Three low-voltage coils of a transformer are joined in star. One conductor connects their starts and offers the neutral terminal to the site.

- Datum: the centre of the middle coil's connection pad, on its front face.
- The three pads are upright, 80 mm wide, at x = -360, 0 and 360. Each has four 11 mm holes on a square of 36.
- Two insulators carry the conductor from the front, at x = ±180 and at the pads' mid-height. Their end faces lie 6 mm in front of the pads and have M10 threads.
- The site's neutral busbar is 80 mm wide, with four 13.5 mm holes on a square of 40. It arrives from the top rear, between the left and middle pads, and needs at least 8 mm to either pad.
- Current: 455 A continuously, 577 A when fans run.
- Indoors, air up to 40 °C; the joints must stay sound for years.
- Quantity: 600 a year.

The pads share one plane and the insulators' faces lie parallel to it, so a straight flat bar does the job: copper, sawn to length, drilled in a jig and tinned so that the bolted faces don't oxidise.

The section is 80 x 6 mm. The thickness fills the space between the insulators and the coils' pads, and the width matches both the pads and the site's bar. It carries 455 / 480 = 0.95 A/mm². Across two 13.5 mm holes 318 mm² remain, which is 1.8 A/mm² at 577 A.

The length of 800 mm ends flush with the outer pads. Each pad gets four 11 mm holes at 36 for M10 bolts, and each insulator one 11 mm hole.

The site's four 13.5 mm holes are centred at x = -90. An 80 mm busbar there spans -130 to -50, so it clears the middle pad by 10 mm and also leaves the insulator's bolt at -180 free.

The model, in OpenSCAD:

```openscad
// Neutral bar.

$fn = 96;

PITCH = 360;
LIMB_X = [-PITCH, 0, PITCH];
BAR_W = 80;
BAR_T = 6;
BAR_HOLE = 13.5;  // DIN 43673 bar end 80
BAR_HOLE_PITCH = 40;
STAR_HOLE = 11;
STAR_PITCH = 36;
NEUTRAL_PAD_X = -90;
POST_X = 180;

module four_holes(d, pitch) {
    for (x = [-pitch / 2, pitch / 2], y = [-pitch / 2, pitch / 2])
        translate([x, y]) circle(d = d);
}

linear_extrude(height = BAR_T)
    difference() {
        square([2 * PITCH + BAR_W, BAR_W], center = true);
        for (x = LIMB_X)
            translate([x, 0]) four_holes(STAR_HOLE, STAR_PITCH);
        translate([NEUTRAL_PAD_X, 0]) four_holes(BAR_HOLE, BAR_HOLE_PITCH);
        for (x = [-POST_X, POST_X])
            translate([x, 0]) circle(d = STAR_HOLE);
    }
```
